A sheet cover runs over the harness on a robot's upper arm. Where the harness leaves its upper end for the elbow, it leans towards the rear. This piece guards that spot. Datum: midway between the cover's two top screws.

- The M5 screws are 52 mm apart, with heads 8.5 mm across. They hold cover and piece together.
- The cover is flat there, 68 mm wide, and ends 30 mm above the screws.
- The harness is 20 mm wide and leaves about 12° off the arm's line.
- Shield it for at least 5 mm beyond the cover's end.
- Knocks and oil mist; it shows, and should match the painted cover.
- 1,000 a year.

The cover is flat at this place, so a flat plate will do: 1.5 mm steel, laser-cut and powder-coated, with no bend.

It measures 80 x 51 mm and is turned by 12°, so that its upper edge lies square to the leaning harness. Over the 20 mm of the bundle that edge stands 6 to 11 mm beyond the cover's end. The plate is wider than the cover, so it guards the cover's upper corners too.

The two 5.5 mm holes for the cover's own screws are 52 mm apart and not turned with the outline. The plate needs no fixings of its own, and it spreads the heads' pressure on the thin cover. It has no other holes: the cover's sheet is unbroken above these screws, so a pair on the slanted line, say for a tie, would end blind, hold nothing and only gather oil and dirt. The corners have a 4 mm radius.

CAD program (build123d, mm):

```python
"""Cover head plate.

x points to the arm's front, y up the arm and z outward from the cover. The datum between the two screws is at (0, 518, 0).
"""

import math
from collections import namedtuple
from types import SimpleNamespace as Sizes
from build123d import *

CLEARANCE = {3: 3.4, 4: 4.5, 5: 5.5, 6: 6.6, 8: 9, 10: 11, 12: 13.5, 16: 18}
LEAD = 0.5
SHEET = 1.5
ARM_CLAMPS = (212, 518)
ARM_COVER = Sizes(half=34, low=196, high=548, slant=20, tail=76, holes=(250, 472), tail_holes=(10, 40, 56))  # the cover's own holes, not this plate's, take the user's ties
BRIDGE = Sizes(bundle=20, notch=15, deep=19, half=33, wide=16, high=27, bolts=(-26, 26))
ACROSS = {"X": Plane.YZ, "Y": Plane.XZ, "Z": Plane.XY}


def toward(way):
    return Vector(*((axis == way[-1]) * (-1 if way[0] == "-" else 1) for axis in "XYZ"))


def across(way, level):
    plane = ACROSS[way[-1]]
    return Plane(toward(way[-1]) * level, plane.x_dir, plane.z_dir)


def frame(way, level, at=(0, 0), spin=0):
    """A place on the face at that level, with its z axis along the way."""
    plane = across(way, level)
    return Plane(plane.from_local_coords(at), plane.x_dir, toward(way)).location * Rot(0, 0, spin)


def outline(corners):
    """A face through corners (u, v) or (u, v, radius)."""
    points, arcs = [Vector(c[0], c[1]) for c in corners], []
    for k, corner in enumerate(corners):
        here = points[k]
        back, on = (points[k - 1] - here).normalized(), (points[(k + 1) % len(points)] - here).normalized()
        radius, half = corner[2] if len(corner) > 2 else 0, math.radians(back.get_angle(on)) / 2
        if radius:
            leg = radius / math.tan(half)
            arcs.append((here + back * leg, here + (back + on).normalized() * (radius / math.sin(half) - radius), here + on * leg))
        else:
            arcs.append((here,))
    edges = []
    for arc, following in zip(arcs, arcs[1:] + arcs[:1]):
        if len(arc) == 3:
            edges.append(Edge.make_three_point_arc(*arc))
        if (following[0] - arc[-1]).length > 1e-6:
            edges.append(Edge.make_line(arc[-1], following[0]))
    face = Face(Wire(edges))
    return face if face.normal_at().Z > 0 else outline(corners[::-1])


def oblong(u0, u1, v0, v1, radius=0):
    return outline([(u0, v0, radius), (u1, v0, radius), (u1, v1, radius), (u0, v1, radius)])


def disc(diameter, at=(0, 0)):
    return Face(Wire.make_circle(diameter / 2, Plane((*at, 0))))


def prism(axis, face, start, end, draft=0, edge=0):
    """The face drawn out along an axis, with draft, and with the edge at its far end rounded."""
    placed, way = across(axis, start) * face, toward(axis) * (end - start)
    placed = placed if placed.normal_at().dot(way) > 0 else -placed
    solid = Solid.extrude(placed, way)
    if draft:
        sides = [f for f in solid.faces() if abs(f.normal_at().dot(toward(axis))) < 0.5]
        solid = solid.draft(sides, Plane(placed.center(), z_dir=way), draft)
    if edge:
        solid = solid.fillet(edge, solid.faces().sort_by(Axis((0, 0, 0), way))[-1].edges())
    return solid


def spun(corners):
    """A solid about z through corners (diameter, z) or (diameter, z, radius)."""
    return Solid.revolve(Plane.XZ * outline([(c[0] / 2, *c[1:]) for c in corners]), 360, Axis.Z)


Flat = namedtuple("Flat", "name way top floor face")
Seat = namedtuple("Seat", "name way top floor d points fit lead", defaults=[False, LEAD])


def drilling(holes):
    """The drill of a set of holes, and how deep its full diameter goes."""
    depth = abs(holes.top - holes.floor)
    if holes.pitch:
        return round(holes.d - holes.pitch, 2), depth + 2 * holes.pitch
    return (holes.d - 0.2, depth + 1) if holes.kind == "reamed" else (holes.d, depth)


def machine(features):
    cutters = []
    for cut in features:
        if isinstance(cut, Flat):
            cutters.append(prism(cut.way[-1], cut.face, cut.top, cut.floor))
            continue
        depth = abs(cut.top - cut.floor)
        if isinstance(cut, Seat):
            mouth = [(cut.d + 2 * cut.lead, 0), (cut.d, -cut.lead)] if cut.fit else [(cut.d, 0)]
            tool = spun([(0, 0), *mouth, (cut.d, -depth), (0, -depth)])
        else:
            drill, deep = drilling(cut)
            wall = [(cut.d, -depth), (drill, -depth)] if drill < cut.d else []
            tool = spun([(0, 0), (cut.d, 0), *wall, (drill, -deep), (0, -deep - (cut.kind not in ("flat", "threaded")) * drill / 2 * math.tan(math.radians(20)))])
        cutters += [frame(cut.way, cut.top, at) * tool for at in cut.points]
    if cutters:
        add(cutters, mode=Mode.SUBTRACT)


Wall = namedtuple("Wall", "face holes flanges", defaults=[(), ()])


def bend_line(flange):
    run = Vector(flange.end) - Vector(flange.start)
    return Plane(flange.start, run, (0, 0, 1)).location, run.length


def fold(wall, thick, place):
    """Adds a wall and its flanges, bent with an inside radius of one thickness."""
    extrude(place * Face(wall.face.outer_wire(), [hole.outer_wire() for hole in wall.holes]), thick, Plane(place).z_dir)
    for flange in wall.flanges:
        edge, length = bend_line(flange)
        pivot = 2 * thick if flange.angle > 0 else -thick
        axis = Axis((0, 0, pivot), (flange.angle, 0, 0))
        add(place * edge * Solid.revolve(Plane.XZ * oblong(0, length, 0, thick), abs(flange.angle), axis))
        fold(flange.wall, thick, place * edge * Pos(0, 0, pivot) * Rot(flange.angle, 0, 0) * Pos(0, 0, -pivot))


def clear_holes(screw, points):
    return [disc(CLEARANCE[screw], at) for at in points]


ARM_CLAMP_BOLTS = [(x, z) for z in ARM_CLAMPS for x in BRIDGE.bolts]
HEAD_PLACE = Pos(0, ARM_COVER.high - 10) * Rot(0, 0, 12)
HEAD_PLATE = Wall(HEAD_PLACE * oblong(-40, 40, -33, 18, 4), clear_holes(5, ARM_CLAMP_BOLTS[2:]))
wall = HEAD_PLATE
thick = SHEET
features = ()

with BuildPart() as part:
    fold(wall, thick, Location())
    machine(features)

result = part.part
```
